At a robot's elbow a levelling plate turns on a short fixed axle. You are designing that axle, 300 a year. The datum is the floor of a recess in the lower arm's head; distances run outward.

- The floor has a 40 mm centring bore. Six M10 bolts on a 100 mm circle, in three evenly spread pairs with 23° between the bolts of a pair, come through it and should clamp the axle too. M6 screw heads, 10 mm across, stand on a 132 mm circle.
- The plate's hub begins at 12 mm, and is 77 mm across up to 24 mm. A seal for a 35 mm shaft lies from 12 to 19 mm.
- Two taper roller bearings, bore 25 mm, lie at 23–38 and 44–59 mm, back to back. A spacer, ground to the pair, stands between their inner rings. An end washer with an M8 screw must clamp both rings and the spacer.
- Two links together pull on the plate with up to 6 kN, in the plane 10 mm out.
- The plate rocks all day, and its grease must stay in.

A stepped round piece on one axis is lathe work. I turn it from tempered 42CrMo4.

The flange is 10 mm thick, which leaves 2 mm to the hub. At 117 mm it carries the M10 heads, whose outer edges reach 116, and stays 2.5 mm inside the M6 heads. The M10 heads stand round the hub, 3.5 mm clear of it. A 3 mm pilot centres it in the arm.

The 25 mm journal is ground for the bearings. With the load 10 mm out and the bearings' pressure centres near 26 and 56 mm, 6 kN bends it by about 96 N m. Over 1,534 mm³ that is 63 MPa.

The journal ends at 58.5 mm, 0.5 short of the outer bearing, so the washer presses on the ring and not on the axle. The 35 mm land is hardened and ground, since the seal's lip rubs there, and a 20° nose lets the lip slide on unhurt.

The part in CadQuery (millimetres):

```python
"""Elbow stub. Z points outward, and the recess floor lies at z = 33."""

import math
import cadquery as cq

PLAY = 0.02  # off a spigot or pin that slides into its seat
TIGHT = 0.01
END_GAP = 0.5  # between a journal's end and its washer, which must bear on the ring
LEAD_IN = 0.5
SEAL_SLOPE = 20  # of the nose that the seal's lip passes, DIN 3760
LAND_NOSE = 4.2
BOLT_PCD, BOLT_ANGLES = 100, [pair + s * 11.5 for pair in (7, 127, 247) for s in (-1, 1)]
RECESS_W = 33
JOURNAL_D = 25
SEAL_SHAFT_D = 35
JOURNAL_FIT = JOURNAL_D - TIGHT
TAPER_T = 15
HUB_SHOULDER = (71, 77)
STUB_D = 117
STUB_T = 10
STUB_PILOT = 40
THREAD = {3: (0.5, 2.5, 3.4, 6.5, 5.5, 2.5), 4: (0.7, 3.3, 4.5, 8, 7, 3), 5: (0.8, 4.2, 5.5, 10, 8.5, 4), 6: (1, 5, 6.6, 11, 10, 5), 8: (1.25, 6.8, 9, 15, 13, 6), 10: (1.5, 8.5, 11, 18, 16, 8), 12: (1.75, 10.2, 13.5, 20, 18, 10)}


def polar(r, angle, about=(0, 0)):
    return about[0] + r * math.cos(math.radians(angle)), about[1] + r * math.sin(math.radians(angle))


BOLTS = [polar(BOLT_PCD / 2, a) for a in BOLT_ANGLES]

STUB_TOP = HUB_SHOULDER[1] + TAPER_T
PILOT_R = (STUB_PILOT - PLAY) / 2
FLANGE_TOP = RECESS_W + STUB_T
SHAFT_TOP = HUB_SHOULDER[0] - TAPER_T
JOURNAL_TOP = STUB_TOP - END_GAP
NOSE_RISE = LAND_NOSE * math.tan(math.radians(SEAL_SLOPE))

ELBOW_STUB = [
    (0, RECESS_W - 3),
    # pilot
    (PILOT_R - LEAD_IN, RECESS_W - 3),
    (PILOT_R, RECESS_W - 3 + LEAD_IN),
    (PILOT_R, RECESS_W),
    # flange
    (STUB_D / 2 - LEAD_IN, RECESS_W),
    (STUB_D / 2, RECESS_W + LEAD_IN),
    (STUB_D / 2, FLANGE_TOP - LEAD_IN),
    (STUB_D / 2 - LEAD_IN, FLANGE_TOP),
    # seal shaft, with the seal's lead-in
    (SEAL_SHAFT_D / 2, FLANGE_TOP),
    (SEAL_SHAFT_D / 2, SHAFT_TOP - LAND_NOSE),
    (SEAL_SHAFT_D / 2 - NOSE_RISE, SHAFT_TOP),
    # journal
    (JOURNAL_FIT / 2, SHAFT_TOP),
    (JOURNAL_FIT / 2, JOURNAL_TOP - LEAD_IN),
    (JOURNAL_FIT / 2 - LEAD_IN, JOURNAL_TOP),
    (0, JOURNAL_TOP),
]

stub = cq.Workplane("XZ").polyline(ELBOW_STUB).close().revolve(360, (0, 0), (0, 1))

# A blind thread, with its tap drill three pitches deeper.
stub = (
    stub.copyWorkplane(cq.Workplane("XY", origin=(0, 0, JOURNAL_TOP)))
    .pushPoints([(0, 0)])
    .cboreHole(THREAD[8][1], 8, 17, 17 + 3 * THREAD[8][0])
)

# Clearance holes for the flange's screws.
stub = (
    stub.copyWorkplane(cq.Workplane("XY", origin=(0, 0, FLANGE_TOP)))
    .pushPoints(BOLTS)
    .hole(THREAD[10][2], STUB_T)
)

result = stub
```
